At each lower corner of a kiosk cabinet the thin side wall curves into the floor with an inside radius of 98.5 mm, and this piece must carry the wall's load round that curve into a base rail. Taking the inner faces of wall and floor as datums, the rail lies on the floor, is 40 mm high and ends 98.5 mm from the wall, with its vertical side free for joining; a removable tray lies over it, its underside 40 mm above the floor and its end 42.5 mm from the wall. The wall brings down 600 N here, or 1,200 N when the cabinet rocks on two feet, and 800 pieces are needed a year.

The tray decides the shape. Below it there is room for an arm 39.5 mm high; beside its end there is room for an upright. So the piece is an L whose outer edge follows the 98.5 mm corner. The arm laps 60 mm along the rail's side, and the upright ends where the wall becomes straight.

The weak point is the inside corner, where 16 mm of width is left. With the cabinet rocking, 1,200 N acts about 35 mm outside it: 42 N m on a section of 6 × 16²/6 = 256 mm³ gives 164 MPa, and the direct load adds 9 MPa. S235 plate 6 mm thick yields at 235 MPa, so it holds. A 4 mm radius in that corner eases the notch.

A flat laser-cut profile needs no bending and fits left or right when turned over. It is welded to wall and rail and coated with the cabinet.

The part in CadQuery (millimetres):

```python
"""Gusset. Carries the side wall round the cabinet's corner to the base rail; it passes under the floor tray's edge.

The origin is on the ground at the middle of the cabinet's width, with z up: the wall's inner face is at x = 523.5, the floor's at z = 86.5.
"""

import cadquery as cq

SKIN = 1.5
PLATE = 6
WIDTH = 1050
SOLE = 85
CORNER = 100
FLAT, INSIDE = WIDTH / 2 - CORNER, WIDTH / 2 - SKIN
RAIL_W = 60
RAIL_H = 40
TRAY_Z = SOLE + SKIN + RAIL_H
TRAY_HALF = 480

x, z, r = TRAY_HALF + 5, TRAY_Z - 0.5, 4  # the notch's corner, clear of the tray

result = (
    cq.Workplane("XZ")
    .moveTo(FLAT - RAIL_W, SOLE + SKIN)
    .lineTo(FLAT, SOLE + SKIN)
    .tangentArcPoint((INSIDE, SOLE + CORNER), relative=False)
    .lineTo(x, SOLE + CORNER)
    .lineTo(x, z + r)
    .tangentArcPoint((x - r, z), relative=False)
    .lineTo(FLAT - RAIL_W, z)
    .close()
    .extrude(-PLATE)
)
```
